The driven wheels of a robotic mower get a coloured face that covers the plain dish of the wheel and receives a small centre cap.

Datum: the wheel axis at the wheel's inner face; z outward; mm.

- The wheel's dish: a central boss 27.6 across ends at z = 35. The web lies at z = 34.5 out to radius 66, then rises to radius 74.3 at z = 47 and 74.6 at z = 50.4.
- A steel hub, hexagon 20 across flats, ends at z = 37.5. A washer 30 × 3 is screwed down on it, and the screw head ends at z = 43.3.
- Cap: brim 38 across, and a 33 plug that reaches 6.1 below the brim. Its barbs reach radius 16.8, 4.5 to 4.8 below the brim.
- Nothing beyond z = 52.
- No driving load; knocks from kerbs, full sun, clippings.
- 60,000 a year.

The washer that holds the wheel can hold the face too. I give the face a floor 2.5 mm thick with a hexagon hole, which fills the space between the boss at z = 35 and the washer at 37.5. The hexagon turns the face with the wheel, and no further screws are needed. Elsewhere the back stays 0.5 mm off the web, so the face seats on the boss alone.

ASA keeps its colour in the sun without paint. Six spokes run from the centre to a bowl-shaped ring 148 mm across, which leaves about 0.6 mm to the dish. The spokes are 20 mm wide at the foot and hollow behind, with walls of about 2.2 mm, so their sides do not sink in moulding. Under the ridge along the top of each spoke the hollow has a groove 3 mm wide, up to 2.2 mm below the ridge's top, which leaves 1.9 to 2.6 mm of plastic. With a flat roof the plastic there would be 4.0 to 4.5 mm thick, about twice the wall, and likely to sink on the visible side. The windows between them are open, and the two halves of the mould meet there without slides.

The centre rises to a flat land at z = 47, 45 mm across, for the cap's brim. Its 33 mm bore has a groove 0.3 mm deep for the barbs, with sloped sides so that it strips from the mould.

The model, in build123d:

```python
"""Wheel face."""

import math
from build123d import *

DRAFT = 1
CORE_DRAFT = 0.6
BARB = 0.3
WHEEL_W = 52
SPOKES = 6
FACE_R, FACE_Z, WINDOW_R, BOWL_Z, FACE_HUB = 74, 35, 63, 37.5, (52, 47)
SPOKE_FOOT, SPOKE_TOP, SPOKE_RIDGE = 20, 13, (6, 38, 2.2)
CAP_SEAT_D = 33
CAP_BARB_Z = 4.8
HUB_AF = 20
HUB_Z = (13.5, 37.5)


def lean(height, draft=DRAFT):
    return abs(height) * math.tan(math.radians(draft))


def outline(corners, grow=0.0):
    """The wire round a plan whose corners run anticlockwise, offset outward by grow."""
    points, arcs = [Vector(c[0], c[1]) for c in corners], []
    for k, (p, corner) in enumerate(zip(points, corners)):
        a, b = (p - points[k - 1]).normalized(), (points[(k + 1) % len(points)] - p).normalized()
        turn = math.atan2(a.cross(b).Z, a.dot(b))
        out = (a + b).cross(Vector(0, 0, 1)).normalized()
        p += out * (grow / math.cos(turn / 2))
        r = max(corner[2] + math.copysign(1, turn) * grow, 0.4) if corner[2:] and corner[2] else 0
        back, bulge = r * math.tan(abs(turn) / 2), math.copysign(r / math.cos(turn / 2) - r, turn)
        arcs.append((p - a * back, p - out * bulge, p + b * back) if r else (p,))
    edges = []
    for arc, following in zip(arcs, arcs[1:] + arcs[:1]):
        edges += [Edge.make_three_point_arc(*arc)] if arc[1:] else []
        edges.append(Edge.make_line(arc[-1], following[0]))
    return Wire(edges)


def slab(corners, z0, z1, grow=0.0, draft=DRAFT, on=Plane.XY):
    """A plan drawn at z0 that narrows by its draft toward z1."""
    return Solid.make_loft([on.offset(z) * outline(corners, g) for z, g in ((z0, grow), (z1, grow - math.copysign(lean(z1 - z0, draft), draft)))], ruled=True)


def pin(d, z0, z1, draft=CORE_DRAFT, at=(0, 0)):
    """A boss or core pin of diameter d at z0 that narrows by its draft toward z1."""
    base = Plane((*at[:2], z0), x_dir=(1, 0, 0), z_dir=(0, 0, z1 - z0))
    return Solid.make_cone(d / 2, d / 2 - math.copysign(lean(z1 - z0, draft), draft), abs(z1 - z0), base) if draft else Solid.make_cylinder(d / 2, abs(z1 - z0), base)


def rod(d, z0, z1, at=(0, 0)):
    return pin(d, z0, z1, 0, at)


def section(points):
    """A face in the XZ plane through points (r, z), to revolve or extrude."""
    return Face(Wire.make_polygon([(r, 0, z) for r, z in points]))


def turned(points, angle=360):
    return Solid.revolve(section(points), angle, Axis.Z)


def hexagon(af):
    return [(af / math.sqrt(3) * math.cos(k * math.pi / 3), af / math.sqrt(3) * math.sin(k * math.pi / 3), 0) for k in range(6)]


SIDE_VIEW = Plane.YZ


def hub_hexagon(z0, z1):
    return slab(hexagon(HUB_AF + 0.1), z0, z1, 0, -CORE_DRAFT)


def spoke(depth=0.0):
    """A spoke along +x, or what lies deeper than depth in it."""
    def across(x, top):
        foot, crest = SPOKE_FOOT / 2 - 1.05 * depth, SPOKE_TOP / 2 - 0.75 * depth
        return SIDE_VIEW.offset(x) * outline([(foot, FACE_Z - depth, 0), (crest, top - depth, 3.5 - depth), (-crest, top - depth, 3.5 - depth), (-foot, FACE_Z - depth, 0)])

    return Solid.make_loft([across(CAP_SEAT_D / 2 + 3, FACE_HUB[1] - 3), across(FACE_R + 2, WHEEL_W - 3.6)], ruled=True)


(hub_d, hub_z), (ridge_w, ridge_from, ridge_h), wall = FACE_HUB, SPOKE_RIDGE, 2.2
seat, catch = CAP_SEAT_D / 2, hub_z - CAP_BARB_Z
ridge_line = ((ridge_from - 5, 44), (ridge_from, 45 + ridge_h), (FACE_R, WHEEL_W - 3.6 + ridge_h))  # (x, z) along the ridge's top
with BuildPart() as face:
    ridge = Solid.make_loft([SIDE_VIEW.offset(x) * outline([(ridge_w / 2 + 1, z - 2.6, 0), (ridge_w / 2 - 0.5, z, 1), (0.5 - ridge_w / 2, z, 1), (-1 - ridge_w / 2, z - 2.6, 0)]) for x, z in ridge_line], ruled=True)
    # groove in the spoke's hollow, so that the ridge is no thicker than the walls
    under_ridge = Solid.make_loft([SIDE_VIEW.offset(x) * outline([(ridge_w / 2 - 1, z - wall - 5, 0), (ridge_w / 2 - 1.5, z - wall, 0.5), (1.5 - ridge_w / 2, z - wall, 0.5), (1 - ridge_w / 2, z - wall - 5, 0)]) for x, z in ridge_line], ruled=True)
    with PolarLocations(0, SPOKES):
        add(spoke() + ridge)
    revolve(section([(0, FACE_Z), (hub_d / 2 + 2, FACE_Z), (hub_d / 2 - 1, hub_z - 2), (hub_d / 2 - 3.5, hub_z), (0, hub_z)]))
    add(turned([(WINDOW_R, BOWL_Z), (WINDOW_R + 0.2, FACE_Z), (FACE_R + 3, FACE_Z), (FACE_R + 3, WHEEL_W), (FACE_R - 2.2, WHEEL_W), (FACE_R - 2.8, 48)]))
    add(turned([(0, FACE_Z), (WINDOW_R + 2.4, FACE_Z), (FACE_R - 0.3, 47.3), (FACE_R, WHEEL_W), (0, WHEEL_W)]), mode=Mode.INTERSECT)
    with PolarLocations(0, SPOKES):
        add(spoke(wall) & rod(2 * FACE_R + 8, 0, WHEEL_W), mode=Mode.SUBTRACT)
        add(under_ridge, mode=Mode.SUBTRACT)
    add(turned([(CAP_SEAT_D / 2 + 2, FACE_Z - 1), (hub_d / 2 - 0.3, FACE_Z - 1), (hub_d / 2 - 3.4, hub_z - 3), (hub_d / 2 - 4.4, hub_z - wall), (CAP_SEAT_D / 2 + 2.4, hub_z - wall)]), mode=Mode.SUBTRACT)
    groove = [(seat - 0.03, catch - 1.4), (seat + BARB, catch - 0.6), (seat + BARB, catch + 0.5), (seat - 0.02, catch + 0.9)]  # for the cap's barbs
    add(turned([(0, HUB_Z[1]), (seat - 0.1, HUB_Z[1]), *groove, (seat + 0.02, hub_z), (seat + 0.02, hub_z + 1), (0, hub_z + 1)]), mode=Mode.SUBTRACT)
    add(hub_hexagon(FACE_Z, WHEEL_W), mode=Mode.SUBTRACT)

result = face.part
```
